A two-pole plug needs a soft cover that joins its two housings to the wire and gives the hand something to pull. It waits on the wire and is drawn forward last. Positions run back from the plug's front, in mm.

- Housings: side by side, 15.8 x 7.9 together, ending at 24.6. One side has a ridge 0.6 high. The mate covers everything up to 8.2.
- A loose steel pin, 2 across and 8 long, stands upright between the housings at 10.4 and must be kept in.
- Under each housing, 3.95 to either side of the middle, is a dent 5 wide, 1.3 long and 0.8 deep, starting at 19.8.
- Wires: two of 3.66, leaving the housings 7.9 apart and running on 3.7 apart.
- Room: 22 x 12.
- Parting the plug takes up to 50 N.
- 200,000 a year.

A stretched sleeve needs no fastener and follows the ridge on one side, so I mould the boot in TPE with a 1.2 mm wall, which thins to about 0.85 mm where its two sides slope in to the neck. Its mouth is 15.6 x 7.0 mm inside, about 5% less in girth than the two housings. Stretched over them it is some 19 x 10.3 mm outside, within the room.

It starts at 8.2 mm, right where the mate ends, and therefore covers the steel pin at 10.4 mm and shuts it in. Past the housings it flows into a slim neck that brings the wires together and ends at 42.5 mm.

Stretch alone might creep back under a pull. Two pips inside, 4 x 1 x 0.6 mm, drop into the dents under the housings and hold the boot there. Whether that bears 50 N is to be tested.

It is moulded on a core and opens toward the mouth. The pips are low enough for the soft wall to strip off over the core.

The part in CadQuery (millimetres):

```python
"""Boot."""

from math import radians, tan, tanh
import cadquery as cq

DRAFT = 0.5
SLOPE = tan(radians(DRAFT))
PLAY = 0.1
POLE = 7.9
OVERLAP = 8.2
STAKE_Y = 19.8
BOOT_END, BOOT_SHOULDER, BOOT_BLEND, BOOT_WALL, BOOT_NECK_TAPER = 42.5, 26.8, 1.6, 1.2, 3.3
BOOT_MOUTH, BOOT_NECK = (18, 9.4, 1.8), (9.6, 6.8, 3.2)
PIP_W, PIP_L, PIP_H = 4, 1, 0.6  # inside; they drop into the dents that staking leaves under the poles


def boot_form(wall=0.0):
    """The boot's outside, or with its wall the room in it: a sleeve that flows into a tapered neck."""
    sections = []
    for k in range(31):
        y = OVERLAP + (BOOT_END - OVERLAP) * k / 30
        share = (1 + tanh((y - BOOT_SHOULDER) / BOOT_BLEND)) / 2
        grow = share * (BOOT_END - y) * tan(radians(BOOT_NECK_TAPER)) - (1 - share) * (y - OVERLAP) * SLOPE - wall
        width, height, corner = (a + (b - a) * share for a, b in zip(BOOT_MOUTH, BOOT_NECK))
        section = cq.Sketch().rect(width + 2 * grow, height + 2 * grow).vertices().fillet(corner + grow)
        sections.append(section.moved(cq.Location(cq.Vector(0, 0, -y))))
    return cq.Workplane("XZ").placeSketch(*sections).loft()


def boot_room():
    pips = (
        cq.Workplane("XY", origin=(0, STAKE_Y + PLAY + PIP_L / 2, BOOT_WALL - BOOT_MOUTH[1] / 2 + PLAY))
        .pushPoints([(side * POLE / 2, 0) for side in (-1, 1)])
        .box(PIP_W, PIP_L, 2 * PIP_H)
    )
    return boot_form(BOOT_WALL).cut(pips)


boot = boot_form().cut(boot_room())

result = boot
```
